In a laser head, the camera's view leaves the side of the beam splitter level and has to turn straight up to the lens. We need the housing for that corner, 100 a year.

The datum is the centre of the Ø25 light opening in the splitter's side face. Around it are four M4 threads, 12 mm deep: 31 mm to each side, at 13 above and 19 below.

The fold is 37 mm out from that face. Its mirror, 33 × 34 × 3 mm, is bonded to a round holder of Ø35.84 with a Ø40 rim. The holder lies level, parallel to the splitter's face, and is turned by its rim to aim the view, then locked. With the mirror it reaches 40 mm in from the rim.

On top, 36 mm above the datum, sits a filter block of 52 × 46 mm, with M4 screws at ±20 and ±17 mm about the vertical light path. They reach 6 mm in. The lens column rises 155 mm from there. Keep dust and stray light out.

Three bores have to meet at one point, 37 mm from the splitter, so I cut them all in one solid block of 6061-T6.

Two are light ways of Ø25, one in from the splitter and one up to the filter. The third is a Ø36 pocket for the mirror's holder, entered from one side and 41 mm deep. It stops short of the far side, so only the holder's rim has to close it. An M3 set screw from the outer face bears on the holder's side and locks its angle.

The body is 52 mm wide, like the filter block that stands on it, and 60 mm deep, so that it reaches from the splitter to that block's outer face. The splitter's threads are 62 mm apart, wider than the body, so a flange 72 mm wide and 6 thick reaches out to them and leaves the screws open to a key.

The lower outer corner is cut off at 45°, which still leaves about 4 mm round the pocket. Tumbling breaks the edges.

The model, in build123d:

```python
"""Mirror block. The datum, the centre of the splitter's light opening, is at (0, 39, 14); y runs out from the splitter, z up."""

import math
from build123d import *

LEAD = 0.5  # lead-in chamfer
PITCH = {3: 0.5, 4: 0.7, 5: 0.8, 6: 1, 8: 1.25, 10: 1.5, 12: 1.75}
CLEAR = {3: 3.4, 4: 4.5, 5: 5.5, 6: 6.6, 8: 9, 10: 11, 12: 13.5}


def polar(radius, angle, centre=(0, 0)):
    return (centre[0] + radius * math.cos(math.radians(angle)), centre[1] + radius * math.sin(math.radians(angle)))


def corners(u, v, centre=(0, 0)):
    return [(centre[0] + i * u, centre[1] + j * v) for i, j in ((1, 1), (-1, 1), (-1, -1), (1, -1))]


def swung(points, angle, centre=(0, 0)):
    return [(*polar(math.hypot(u, v), math.degrees(math.atan2(v, u)) + angle, centre), *corner) for u, v, *corner in points]


BRANCH_Y = 76
MIRROR_Z = 14
SPLITTER = (82, 78, -30, 52)  # deep, wide, from, to
FILTER_BLOCK = (52, 46, 50, 99)
FILTER_SCREWS = corners(20, 17)
BRANCH_SCREWS, BRANCH_FLANGE = corners(31, 16, (0, 11)), 6
FOLD_SCREW = (-22.5, MIRROR_Z)
CUT = Mode.SUBTRACT
WAY = {"X": Vector(1, 0, 0), "Y": Vector(0, 1, 0), "Z": Vector(0, 0, 1)}
CENTRE = [(0, 0)]


def across(axis, level):
    """The sketch plane across an axis. Its coordinates are (y, z), (x, z) or (x, y)."""
    return {"X": Plane.YZ.offset(level), "Y": Plane.XZ.offset(-level), "Z": Plane.XY.offset(level)}[axis]


def seats(axis, level, spots=CENTRE, way=1):
    """Places on that plane, with z along the axis or against it."""
    plane = across(axis, level)
    return [Plane(plane.from_local_coords(spot), plane.x_dir, WAY[axis] * way).location for spot in spots]


def outline(points, inset=0):
    """A polygon, drawn in by inset; a third number rounds that corner."""
    flat = [Vector(p[:2]) for p in points]
    hand = math.copysign(1, sum(a.cross(b).Z for a, b in zip(flat, flat[1:] + flat[:1])))
    inward = [Vector(0, 0, hand).cross(b - a).normalized() for a, b in zip(flat, flat[1:] + flat[:1])]
    flat = [p + (inward[k - 1] + inward[k]) * (inset / (1 + inward[k - 1].dot(inward[k]))) for k, p in enumerate(flat)]
    with BuildSketch() as sketch:
        Polygon(*flat[:: int(hand)], align=None)
        for corner, point in zip(flat, points):
            if len(point) > 2:
                fillet(sketch.vertices().sort_by_distance(corner)[0], point[2])
    return sketch.sketch


def oblong(width, height, radius=0, spots=CENTRE, turn=0):
    with BuildSketch() as sketch:
        with Locations(*spots):
            if radius:
                RectangleRounded(width, height, radius, rotation=turn)
            else:
                Rectangle(width, height, rotation=turn)
    return sketch.sketch


def prism(axis, sketch, start, end, mode=Mode.ADD):
    extrude(across(axis, start) * sketch, amount=end - start, dir=WAY[axis], mode=mode)


def spun(axis, profile, spots=CENTRE, mode=Mode.ADD, closed=False):
    """Revolves (diameter, level) points about the axis at each spot."""
    points = profile if closed else [(0, profile[0][1]), *(p for p in profile if p[0]), (0, profile[-1][1])]
    with BuildPart() as tool:
        revolve(Plane.XZ * outline([(p[0] / 2, *p[1:]) for p in points]), Axis.Z)
    with Locations(*seats(axis, 0, spots)):
        add(tool.part, mode=mode)


def disc(axis, d, start, end, spots=CENTRE, mode=Mode.ADD):
    spun(axis, [(d, start), (d, end)], spots, mode)


def stairs(start, steps):
    levels = [start, *(end for _, end in steps)]
    return [(d, level) for k, (d, _) in enumerate(steps) for level in levels[k : k + 2]]


def bore(axis, start, steps, spots=CENTRE, lead=LEAD):
    """A stepped bore with a lead-in at its mouth."""
    d, way = steps[0][0], math.copysign(1, steps[0][1] - start)
    mouth = [(d + 2 * lead, start), (d, start + way * lead)] if lead else [(d, start)]
    spun(axis, mouth + stairs(start, steps)[1:], spots, CUT)


def drilled(axis, d, start, end, spots=CENTRE):
    disc(axis, d, start, end, spots, CUT)


def blind(axis, d, core, start, depth, extra, spots):
    way = math.copysign(1, depth)
    floor = start + depth + way * extra
    spun(axis, [*stairs(start, [(d, start + depth), (core, floor)]), (0, floor + way * core / 2 * math.tan(math.radians(20)))], spots, CUT)


def tapped(axis, size, start, depth, spots=CENTRE):
    """Blind threads, drilled three pitches deeper; the sign of depth is their way."""
    blind(axis, size, size - PITCH[size], start, depth, 3 * PITCH[size], spots)


deep, wide, high = FILTER_BLOCK[:3]
near, far = SPLITTER[1] / 2, BRANCH_Y + wide / 2
with BuildPart() as piece:
    prism("X", outline([(near, -10), (far - 16, -10), (far, 6), (far, high), (near, high)]), -deep / 2, deep / 2)
    prism("Y", oblong(72, 42, spots=[(0, 11)]), near, near + BRANCH_FLANGE)
    bore("X", -deep / 2, [(36, 15)], [(BRANCH_Y, MIRROR_Z)])
    drilled("Y", 25, near, BRANCH_Y, [(0, MIRROR_Z)])
    drilled("Z", 25, MIRROR_Z, high, [(0, BRANCH_Y)])
    tapped("Z", 4, high, -8, swung(FILTER_SCREWS, 0, (0, BRANCH_Y)))
    drilled("Y", CLEAR[4], near, near + BRANCH_FLANGE, BRANCH_SCREWS)
    drilled("Y", 3, far, BRANCH_Y + 16, [FOLD_SCREW])  # M3

result = piece.part
```
